- Keeps the inner end of a strut's push rod centred in its tube.
- It sits on a 33 mm aluminium seat, in a 9 mm gap between a flange and a ring magnet, both 39 mm across. It must not press on the magnet.
- It slides in an aluminium tube of 42 mm bore: 96 mm of stroke at up to 67 mm/s, with up to 36° of twist each way.
- Side load comes mostly from the strut's own weight, about 20 N.
- 15 to 30 °C, lightly greased, no metal dust wanted near the ball screw.
- 180 a year.

With 20 N on a ring this size the pressure is under 0.1 MPa, so wear and friction decide, not strength. Acetal slides well on aluminium and sheds no metal.

It grows more than the tube when warm. Over 15 K the difference on 42 mm is about 42 × 87 × 10⁻⁶ × 15 = 0.055 mm. I turn the outside to 41.85 mm, which leaves 0.15 mm and keeps the ring free at the warm end.

The length is 8.7 mm in the 9 mm gap, so it can also grow lengthwise without pushing the magnet. The bore is 33.06 mm, an easy slip over the seat.

Both outer edges are broken by 0.5 mm so that they ride over grease. It is a plain closed ring turned from rod, since the seat is open at one end during assembly.

CAD program (build123d, mm):

```python
"""Guide ring."""

from build123d import *

TUBE_BORE = 42
PISTON_FLANGE = 2
PISTON_SEAT = 33
GUIDE_L = 9


def broken(*corners):
    """A turned contour as (diameter, z) points; a third number breaks that corner."""
    points = []
    for k, (d, z, *cut) in enumerate(corners):
        for other in (corners[k - 1], corners[k + 1]) if cut else ():
            way = Vector((other[0] - d) / 2, other[1] - z).normalized() * cut[0]
            points.append((d + 2 * way.X, z + way.Y))
        if not cut:
            points.append((d, z))
    return points


def half_section(points):
    return Plane.XZ * Face(Wire.make_polygon([(d / 2, z) for d, z in points]))


def sleeve(outside, bore, z0, z1, edge=0.3, mouth=0.3):
    """The contour of a plain ring with broken edges."""
    middle = (z0 + z1) / 2
    return broken((bore, middle), (bore, z0, mouth), (outside, z0, edge), (outside, z1, edge), (bore, z1, mouth), (bore, middle))[1:-1]


GUIDE_PLAY, GUIDE_END_PLAY = 0.15, 0.3  # room for the acetal to grow when warm; the rod seats on the piston, not on the magnet
GUIDE_CONTOUR = sleeve(TUBE_BORE - GUIDE_PLAY, PISTON_SEAT + 0.06, PISTON_FLANGE, PISTON_FLANGE + GUIDE_L - GUIDE_END_PLAY, edge=0.5)

with BuildPart() as ring:
    revolve(half_section(GUIDE_CONTOUR))

result = ring.part
```
